- Covers the terminal box on a motor's brake.
- Box rim: 80 × 66 mm outside, corners R5, wall 3 mm, with four round screw bosses of 5 mm radius in the corners.
- M3 threads, 10 mm deep, on a 69 × 55 mm rectangle.
- A flat gasket, 0.8 mm thick when squeezed, lies on the rim. The lid's underside is z = 0.
- Wires and an upright component reach the level of the rim; keep 3 mm free above them.
- Nothing may stand above z = 7.2, where the motor reaches its overall height of 188 mm, and nothing should catch a sleeve or cable.
- Protection IP43, machine-shop air, occasional knocks.
- Opened only to connect the brake; 3,000 a year.

Knocks and a flat sealing edge call for metal. A380 die-cast gives the hollow, the screw holes and the countersinks in one shot, so the lid only needs painting.

It is 7.2 mm high with a 2.5 mm top. The hollow is 4.7 mm deep, which with the gasket leaves over 5 mm above the rim. The outline of the hollow follows the box's opening round the corner bosses, so the gasket is pressed evenly between two matching rims.

The lid measures 80.4 × 66.4 mm at its foot. It overhangs the box by 0.2 mm all round and hides small errors of fit. Its sides slope 2° for the die.

The holes are 3.4 mm at the foot, widening upward so the core draws. Countersinks of 6.9 mm take flush M3 × 16 screws, which reach about 8 mm into the box. With rounded top edges, nothing catches.

The model, in CadQuery:

```python
"""Box lid."""

import cadquery as cq

CLEARANCE = {3: 3.4, 4: 4.5, 5: 5.5, 6: 6.6}
BOX_L = 80
BOX_W = 66
BOX_R = 5
BOX_WALL = 3
LID_H = 7.2
LID_SCREWS = (69, 55)
LID_BOSS_R = 5
LID_HOLES = [(i * LID_SCREWS[0] / 2, j * LID_SCREWS[1] / 2) for i, j in ((1, 1), (-1, 1), (-1, -1), (1, -1))]


def box_opening(inset=0.0):
    """The room's outline, round the four screw bosses."""
    x, y, boss = BOX_L / 2 - BOX_WALL - inset, BOX_W / 2 - BOX_WALL - inset, LID_BOSS_R + inset
    return (
        cq.Sketch()
        .rect(2 * x, 2 * y)
        .rarray(LID_SCREWS[0] + 10, LID_SCREWS[1] + 10, 2, 2)
        .rect(2 * boss + 10, 2 * boss + 10, mode="s")
        .reset()
        .vertices("not (>X or <X or >Y or <Y)")
        .fillet(boss)
        .reset()
        .vertices(">X or <X or >Y or <Y")
        .fillet(2 - inset)
        .reset()
    )


LID_SINK = 6.9

outline = cq.Sketch().rect(BOX_L + 0.4, BOX_W + 0.4).vertices().fillet(BOX_R).reset()
room = (
    cq.Workplane("XY")
    .placeSketch(box_opening(), box_opening(0.4).moved(cq.Location(cq.Vector(0, 0, LID_H - 2.5))))
    .loft()
)

lid = (
    cq.Workplane("XY")
    .placeSketch(outline)
    .extrude(LID_H, taper=2)
    .faces(">Z")
    .edges()
    .fillet(1.2)
    .cut(room)
)
lid = lid.faces("|Z").faces(">Z[-2]").edges().fillet(1)

sink_depth = (LID_SINK - CLEARANCE[3]) / 2
hole = cq.Solid.makeCone(CLEARANCE[3] / 2, CLEARANCE[3] / 2 + 0.3, LID_H)
sink = cq.Solid.makeCone(CLEARANCE[3] / 2, LID_SINK / 2, sink_depth, pnt=cq.Vector(0, 0, LID_H - sink_depth))
screws = cq.Workplane("XY").pushPoints(LID_HOLES)
lid = lid.cut(screws.eachpoint(lambda loc: hole.moved(loc))).cut(screws.eachpoint(lambda loc: sink.moved(loc)))

result = lid
```
